On the outside of a gimbal's side plate, this part holds an angle sensor's circuit board in front of the pivot and carries two soft stops that end the gimbal's swing. From the pivot's axis (x along the robot, z up) and the plate's face, it is fixed by M3 bolts at (-14, -25) and (14, -25); the board lies 26.4 mm out and has 2.4 mm screw holes at (16, -5) and (16, 5); the stops are silicone tubes of 5 mm bore and 5.5 mm length on those same two axes, and must cover the space from 9.5 to 13 mm out, where a crank's fingers strike with up to 10 N. A bearing housing 21 mm across and 7 mm high surrounds the pivot and must stay clear, and five are needed a year.

Board and stops share two axes, so two posts can carry both. Each is 8 mm thick up to 8.5 mm from the plate, then 5.6 mm up to the board. The step seats the silicone tube, which stretches over the thinner part and covers 8.5 to 14 mm, past the fingers on both sides. A 1.7 mm pilot, 7 mm deep, takes the board's tapping screw.

The foot is an L, 3.2 mm thick. One arm runs under the housing to both bolts, and the other rises beside it to the posts, 1.1 mm clear of the flange.

A finger's 10 N acts 11.25 mm out, 8 mm above the foot. In the 8 mm post that is 80 N mm / 50 mm³ = 1.6 MPa. The foot's rising arm, 8.8 mm wide and 3.2 mm thick, is the weaker section. A blow along it bends it off the plate with 10 N x 9.65 mm = 97 N mm, and 97 / 15 mm³ = 6.4 MPa. A blow across it, on the upper post 25.6 mm above the lower arm, gives 256 N mm / 41 mm³ = 6.2 MPa. Even both together, 13 MPa, are well below the 45 MPa or so that sintered nylon bears.

The blows come sideways on slim posts. Printed in filament standing up, they could split between layers. Sintered nylon is nearly as strong in every direction, and it is tough.

CAD program (FreeCAD, mm):

```python
"""Sensor bracket. Its two posts carry the sensor board and the gimbal's padded stops. The origin is the pivot, on the far plate's outside."""

import FreeCAD as App
import Part
from FreeCAD import Vector

PLY = 4
M3_CLEAR = 3.4
NYLON_PILOT = 1.7
PLATE_Y = 63
PLATE_OUT = PLATE_Y + PLY
SENSOR_BOLTS = [(-14, -25), (14, -25)]
POSTS = [(16, -5), (16, 5)]
POST_D = 5.6
PAD_D = 8
PAD_Y = 75.5
SENSOR_FOOT = 3.2
SENSOR_Y = 93.4


def rod(d, start, way, length):
    return Part.makeCylinder(d / 2, length, Vector(*start), Vector(*way))


(left, low), right, edge = SENSOR_BOLTS[0], POSTS[0][0], PAD_D / 2 + 0.4
top_z = POSTS[1][1] + edge

# L-shaped foot
outline = [
    (left - edge, low - edge),
    (right + edge, low - edge),
    (right + edge, top_z),
    (right - edge, top_z),
    (right - edge, low + edge),
    (left - edge, low + edge),
]
points = [Vector(x, 0, z) for x, z in outline]
foot = Part.Face(Part.makePolygon(points + points[:1])).extrude(Vector(0, SENSOR_FOOT, 0))
corners = [e for e in foot.Edges if e.BoundBox.YLength > SENSOR_FOOT / 2]
foot = foot.makeFillet(3, corners)

# Padded stops and the posts for the sensor board
rods = []
for d, top in ((PAD_D, PAD_Y), (POST_D, SENSOR_Y)):
    for x, z in POSTS:
        rods.append(rod(d, (x, 0, z), (0, 1, 0), top - PLATE_OUT))
bracket = foot.multiFuse(rods).removeSplitter()

# Bolt holes through the foot, pilot holes in the post ends
for x, z in SENSOR_BOLTS:
    bracket = bracket.cut(rod(M3_CLEAR, (x, -1, z), (0, 1, 0), SENSOR_FOOT + 2))
for x, z in POSTS:
    bracket = bracket.cut(rod(NYLON_PILOT, (x, SENSOR_Y - PLATE_OUT, z), (0, -1, 0), 7))

result = bracket
Part.show(result)
```
